Our robot waitress needs short puff sleeves that hide her steel shoulder joints. Take as datum the point on the horizontal shoulder axis 248 mm from her middle plane.

The bodice's side lies 48 mm inboard of it and leans outward by 12 degrees towards the top. A 25 mm square steel tube comes out along the axis into a 30 mm cube, centred 20 mm outboard. From there a 25 mm tube runs straight down. This steelwork is already in place when the sleeve is pushed on from outside. The upper arm's shell then comes up from below, round that lower tube. Its end is 74.4 mm in diameter, reaches to 24 mm below the axis, and has a shoulder 67 mm below it.

The sleeve carries no load beyond a child's tug, and is wiped with wet cloths. 300 a year.

A puff sleeve is a hollow ball, and it has to pass over a steel elbow that is already there. I mould it rotationally in PA6, 3 mm thick, in one closed piece, then rout the openings and paint it, with the edge of the arm's hole masked, since the glue needs bare nylon. That leaves no seam to wipe round.

The ball's radius is 69 mm, so the lowest edge of the arm's hole ends just above the arm shell's shoulder, 67 mm below the axis. On the outer side the edge is only 38 mm below the axis, so up to 29 mm of the arm shell's bare, cut end shows there. So I ask the arm's designer to paint that end wherever it shows: up to the sleeve's edge, which lies 66 mm below the axis beside the slot, 54 mm at front and back and 38 mm on the outer side, and behind the slot, where no glue holds it, to its top. The rest stays bare, and the mask follows the edge closely, since paint inside the hole would fill the 0.1 mm left for glue. A flat, 45 mm from the centre and tilted 12 degrees, faces the bodice, and clears it by 2 mm at the axis.

The arm enters through a 74.6 mm hole, centred 20 mm outboard, with 0.1 mm all round for glue. From that hole a slot runs up the flat side to 17 mm above the axis. It is 34 mm wide, so the 30 mm cube passes with 2 mm on each side as the sleeve is pushed on. What stays open of the slot faces down into the armpit, between the arm and the bodice.

The model, in build123d:

```python
"""Sleeve."""

from build123d import *

WALL = 3
GLUE_GAP, SPIGOT_CUT = 0.1, 0.8  # a shell that enters another is cut true to a shoulder, so deep, and left bare where it is glued
SHOULDER_X = 248
SLEEVE_R = 69
SLEEVE_FLAT = 45
SLEEVE_LEAN = 12
ARM_X = 268
UPPER_ARM = [(0, 904, 0), (37, 904, 6), (37, 939, 60), (49, 1020, 480), (38, 1097, 40), (38, 1145, 6), (0, 1145, 0)]
ELBOW_Y = 12
ELBOW_Z = 880
ELBOW_R = 52
CUFF_L = 84
FOREARM = [(0, -8, 0), (36, -8, 6), (36, 16, 10), (46, 44, 70), (43, 135, 500), (33, 222, 60), (33, 258, 6), (0, 258, 0)]
FOREARM_Y, FOREARM_L = -60, FOREARM[-1][1]
CORNER = 30
HANGING = (Align.CENTER, Align.CENTER, Align.MAX)


def sleeve_body(wall=0):
    """A ball with a flat that leans as the bodice's side does."""
    with BuildPart() as ball:
        Sphere(SLEEVE_R - wall)
        split(bisect_by=Plane.XY.offset(wall - SLEEVE_FLAT))
        fillet(ball.faces().sort_by(Axis.Z)[0].edges(), 6 - wall)
    return ball.part.rotate(Axis.Y, 90 + SLEEVE_LEAN)


ARM_SPIGOTS = [(2 * (UPPER_ARM[-2][0] - SPIGOT_CUT), 1102, UPPER_ARM[-1][1]), (2 * (UPPER_ARM[1][0] - SPIGOT_CUT), ELBOW_Z + ELBOW_R, UPPER_ARM[0][1])]
FOREARM_SPIGOTS = [(2 * (FOREARM[1][0] - SPIGOT_CUT), FOREARM_Y - ELBOW_Y + CUFF_L, 0), (2 * (FOREARM[-2][0] - SPIGOT_CUT), FOREARM[-3][1], FOREARM_L)]
SLEEVE_HOLE_D, ELBOW_HOLE_D, CUFF_HOLE_D, WRIST_HOLE_D = (d + 2 * GLUE_GAP for d, _, _ in ARM_SPIGOTS + FOREARM_SPIGOTS)
SLEEVE_SLOT, SLOT_R, SLOT_X = CORNER + 4, 6, -12

with BuildPart() as sleeve:
    add(sleeve_body())
    add(sleeve_body(WALL), mode=Mode.SUBTRACT)
    with Locations((ARM_X - SHOULDER_X, 0, 0)):
        Cylinder(SLEEVE_HOLE_D / 2, SLEEVE_R, align=HANGING, mode=Mode.SUBTRACT)
    with BuildSketch(Plane.YZ.offset(SLOT_X)):  # the slot under the arm lets it slide over the core
        with Locations((0, SLEEVE_SLOT / 2)):
            RectangleRounded(SLEEVE_SLOT, 100, SLOT_R, align=(Align.CENTER, Align.MAX))
    extrude(amount=-SLEEVE_R, mode=Mode.SUBTRACT)

result = sleeve.part
```
